The bed supports the sheet in a 3.2 m hand-worked folding brake and carries the folding leaf's hinge. Measure in mm back and down from the clamp's nose tip, at sheet level.

- Clamp: 18.1 kN along 3.2 m, on the first 26 back.
- Eight frames, 414 apart, hold the bed on tips 50 wide. Each tip starts 42 back and lies 46 to 78.9 down, threaded M8 on top (72 back) and M6 below (54 back).
- Leaf, 3242 long: swings 120° about an axis 5.5 back, 4.5 down. Its horn is R17.3 outside and R10.7 inside, with an R1.3 bead on the axis. Its back, square to the leaf, is flat 4 behind the axis, from 45 to 77 below it. At rest it leans 5° against the bed.
- Vinyl liner under the horn: R17.5 to R21, with a 2.9 bulb 24.5 below the axis.
- Stand: seats 85 down, M8 bolts 49 back, 681 and 739 either side of the middle.
- Screwed end caps.

The fold pulls forward with an estimated 20 kN. Outdoor use; 400 a year.

Socket, lip and frame channel all run the full 3244 mm, so the bed is a 6063-T6 extrusion, anodised for outdoor use.

A hinge pin does not fit: on an axis 4.5 below the top, a 9 pin already breaks through. Instead the horn runs between the liner, in an R21 socket, and a lip of R10.5, with 0.2 play. The bead turns in an R1.5 step, which leaves 3 of metal above it. The lip's flat underside stops the leaf at 120°, and the front wall leans 5° so that the hanging leaf lies flat on it.

Three closed chambers stiffen the bed between frames. Its rear channel is milled only at the eight seats, 68 wide and 33 high, so the tips meet machined faces between flanges still 6 thick. The flanges have 9 holes above and countersunk holes below for the frames' screws.

A 3.4 port under the socket holds the liner's bulb and, at each end, a cap's tapping screw.

The part in build123d (millimetres):

```python
"""Bed."""

from math import cos, radians, sin, tan
from build123d import *

overall_length = 3250
cap_t = 3
bed_length = overall_length - 2 * cap_t
frame_count, frame_pitch = 8, 414
frame_xs = [(k - (frame_count - 1) / 2) * frame_pitch for k in range(frame_count)]
stand_x = 710
clear_m6 = 6.6
clear_m8 = 9
edge_break = 0.3
hinge_y, hinge_z = 5.5, -4.5
socket_r, liner_r, lip_r, step_r = 21, 17.5, 10.5, 1.5
socket_from, socket_to = -57, 74  # degrees from straight down, positive to the rear
lip_front, lip_waist, lip_back, lip_bead_z, lip_heel_z, roof_z = -4.3, -3.7, 0.5, -7.8, -8.8, hinge_z + step_r
lip_from, lip_to = -67, -56  # the running face of the lip's bead
socket_roof = [(17, roof_z, 8), (hinge_y, roof_z), -step_r, (hinge_y - step_r, hinge_z, 0.4), (lip_back, hinge_z, 1)]
bed_front, bed_shoulder, bed_slope_y = -13, (29, 0, 4), 63
bed_chin = [(-6.5, -30.5, 30), (bed_front, -24.5, 8)]
bed_bottom, bed_foot_y = -85, 64
bed_flange_y, bed_flange_t = 80, 6
tip_y = 42
tip_top = -46
tip_bottom = -79
tip_seat_w, tip_seat_r, tip_seat_stock = 68, 6.5, 0.5
channel_top, channel_bottom = tip_top - tip_seat_stock, tip_bottom + tip_seat_stock
top_chamber = [(21.5, -3.5, 0.8), (27, -3.5, 1), (33, -10.5, 0.8), (29, -10.5, 1.5)]
rear_chamber = [(32.5, -12, 1.5), (58, -41, 1.5), (42.5, -41, 2)]
main_chamber = [(29.5, -15.5, 4.5), (39, -40, 20), (39, tip_bottom, 2), (19, tip_bottom, 2), (16.5, -46, 6), (6.5, -32, 6), (19.5, -25.5, 20)]
port_y, port_z, port_d, port_slot = hinge_y, -29, 3.4, 1.8  # for tapping screws 4.2
bed_bolt_y, bed_screw_y, bed_sink_d = 72, 54, 13.5
leaf_hang = 5
leaf_back = 4
leaf_eave = -45  # top of the leaf's flat back, from the hinge axis
seat_bolt_x = 29
seat_bolt_y = 49
seat_bolt_xs = [side * stand_x + way * seat_bolt_x for side in (-1, 1) for way in (-1, 1)]
UP = (0, 0, 1)
DOWN = (0, 0, -1)
BACK = (0, 1, 0)


def at(x, y, z, out=UP):
    """A place whose z axis points out of the work."""
    return Location(Plane((x, y, z), z_dir=out))


def outline(*steps):
    """A face through corners (u, v) or (u, v, radius); a number between two is an arc, clockwise if positive."""
    corners = [step for step in steps if isinstance(step, tuple)]
    with BuildSketch() as sketch:
        with BuildLine():
            last, arc = corners[0], None
            for step in (*steps[1:], corners[0]):
                if not isinstance(step, tuple):
                    arc = step
                    continue
                if arc:
                    RadiusArc(last[:2], step[:2], arc)
                else:
                    Line(last[:2], step[:2])
                last, arc = step, None
        make_face()
        for corner in corners:
            if len(corner) == 3:
                fillet(sketch.vertices().sort_by_distance((*corner[:2], 0))[0], corner[2])
    return sketch.sketch


def strip(start, end, width):
    """A rib or neck of even width from one point to another."""
    run = Vector(end) - Vector(start)
    with BuildSketch() as sketch:
        with Locations(Vector(start) + run / 2):
            Rectangle(run.length, width, rotation=run.get_signed_angle(Vector(1, 0)))
    return sketch.sketch


class Bore(BasePartObject):
    """A hole that starts at its place and goes into the work; a blind one ends in the drill's point."""

    def __init__(self, d, depth, blind=False):
        tip = depth + (d / 2 / tan(radians(59)) if blind else 0)
        half = Face(Wire.make_polygon([(0, 0, 0), (d / 2, 0, 0), (d / 2, 0, -depth), (0, 0, -tip)]))
        super().__init__(Solid.revolve(half, 360, Axis.Z), mode=Mode.SUBTRACT)


def polar(r, angle, centre=(hinge_y, hinge_z)):
    """A point about the hinge, the angle counted from straight down toward the rear."""
    return centre[0] + r * sin(radians(angle)), centre[1] - r * cos(radians(angle))


def turned(u, v, angle, origin):
    a = radians(angle)
    return origin[0] + u * cos(a) - v * sin(a), origin[1] + u * sin(a) + v * cos(a)


def on_leaf(u, v):
    """A point of the hanging leaf."""
    return turned(u, v, leaf_hang, (hinge_y, hinge_z))


def cut_edges(part):
    """The edges where a profile along x is sawn off or notched."""
    return part.faces().filter_by(Plane.YZ).edges()


def lip_sole():
    """Heel and toe of the underside of the bed's lip, which is the leaf's upper stop."""
    return (lip_back, lip_heel_z), polar(lip_r, lip_to)


flange_top, mouth, (heel, toe) = tip_top + bed_flange_t, polar(socket_r, socket_from), lip_sole()
rest_y, rest_z = on_leaf(leaf_back, leaf_eave + 1)  # the wall that the hanging leaf rests on
with BuildPart() as bed:
    with BuildSketch(Plane.YZ):
        add(outline(
            (lip_front, 0, 0.8), bed_shoulder, (bed_slope_y, flange_top, 1),
            # The flanges that take the frames' tips
            (bed_flange_y, flange_top, 0.5), (bed_flange_y, channel_top, 1), (tip_y, channel_top, 0.5),
            (tip_y, channel_bottom, 0.5), (bed_foot_y, channel_bottom, 1), (bed_foot_y, bed_bottom, 1),
            # The front
            (rest_y + (rest_z - bed_bottom) * tan(radians(leaf_hang)), bed_bottom, 1), (rest_y, rest_z, 2), *bed_chin,
            # The socket and its lip
            (bed_front, mouth[1], 0.5), (*mouth, 0.5), -socket_r, (*polar(socket_r, socket_to), 3), *socket_roof,
            (*heel, 1), (*toe, 0.6), lip_r, (*polar(lip_r, lip_from), 0.4), (lip_waist, lip_bead_z, 0.4)))
        add([outline(*chamber) for chamber in (top_chamber, rear_chamber, main_chamber)], mode=Mode.SUBTRACT)
        with Locations((port_y, port_z)):
            Circle(port_d / 2, mode=Mode.SUBTRACT)
        add(strip((port_y, port_z), polar(liner_r, 0), port_slot), mode=Mode.SUBTRACT)
    extrude(amount=bed_length / 2, both=True)
    chamfer(cut_edges(bed), edge_break)
    with BuildSketch(Plane.XZ.offset(-tip_y)):
        with Locations(*[(x, (tip_top + tip_bottom) / 2) for x in frame_xs]):
            RectangleRounded(tip_seat_w, tip_top - tip_bottom, tip_seat_r)
    extrude(amount=bed_flange_y - tip_y, dir=BACK, mode=Mode.SUBTRACT)
    with Locations(*[at(x, bed_bolt_y, flange_top) for x in frame_xs]):
        Bore(clear_m8, bed_flange_t)
    with Locations(*[at(x, bed_screw_y, bed_bottom, DOWN) for x in frame_xs]):
        CounterSinkHole(clear_m6 / 2, bed_sink_d / 2, bed_flange_t, 90)
    with Locations(*[at(x, seat_bolt_y, bed_bottom, DOWN) for x in seat_bolt_xs]):
        Bore(clear_m8, channel_bottom - bed_bottom)

result = bed.part
```
